A 9.5 kg battery slides into a robot on rails. One stop at each end keeps it there, and the front one comes off to let it out.

Heights are from the base plate's top, distances from the stop's face towards the battery's outside:
- The battery's end is 160 mm wide. Its underside is 8 mm up and its edges are rounded to 6 mm.
- Two M4 screws come up through the 3 mm base plate, 60 mm apart, 13.5 mm out.
- The base plate ends 22.7 mm out. Between the feet of the side walls there are 124 mm.
- The battery's sockets start 64 mm up and must stay free.
- Worst load: a crash at 1 m/s, stopped in 5 mm, is 100 m/s² and gives 950 N.

What matters here is stiffness in a short foot, so the stop is a plain angle, laser cut and bent from 3 mm S235. Two clinch nuts in the foot take the screws from below, so the front stop can be freed without reaching behind it.

The upright is 50 mm high: it covers the battery's flat end above the rounded edge and ends 14 mm below the sockets. The foot is 22 mm long, as far as the base plate allows, because its toe resists tipping. The width of 100 mm passes between the walls' feet.

With 950 N centred 32 mm up, the foot sees 30 N m at the line of the nuts. There 89 mm of width remain: 30 400/134 = 227 MPa, just under the 235 MPa yield. Friction on the rails isn't counted.

The part in FreeCAD (millimetres):

```python
"""Battery stop. Origin at the foot of its face. With the front one off, the battery slides out forward."""

import math
import FreeCAD as App
import Part
from FreeCAD import Vector

THICK = 3
STOP_SCREW = (30, 13.5)
SIDES = (1, -1)

CLINCH = {3: (4.2, 6.3, 1.5), 4: (5.4, 7.9, 2), 5: (6.4, 8.7, 2)}


def bent(x, depth, height, t):
    """The section of a bent sheet, an L in y and z at x; inside radius of one thickness."""
    c = 2 * t  # centre of the bend, in y and z
    far = c - 2 * t * math.sqrt(0.5)
    near = c - t * math.sqrt(0.5)
    edges = [
        Part.LineSegment(Vector(x, 0, height), Vector(x, 0, c)),
        Part.Arc(Vector(x, 0, c), Vector(x, far, far), Vector(x, c, 0)),
        Part.LineSegment(Vector(x, c, 0), Vector(x, depth, 0)),
        Part.LineSegment(Vector(x, depth, 0), Vector(x, depth, t)),
        Part.LineSegment(Vector(x, depth, t), Vector(x, c, t)),
        Part.Arc(Vector(x, c, t), Vector(x, near, near), Vector(x, t, c)),
        Part.LineSegment(Vector(x, t, c), Vector(x, t, height)),
        Part.LineSegment(Vector(x, t, height), Vector(x, 0, height)),
    ]
    return Part.Face(Part.Wire([edge.toShape() for edge in edges]))


stop = bent(-50, 22, 50, THICK).extrude(Vector(100, 0, 0))
for s in SIDES:
    stop = stop.cut(Part.makeCylinder(CLINCH[4][0] / 2, THICK, Vector(s * STOP_SCREW[0], STOP_SCREW[1], 0)))

result = stop
Part.show(result)
```
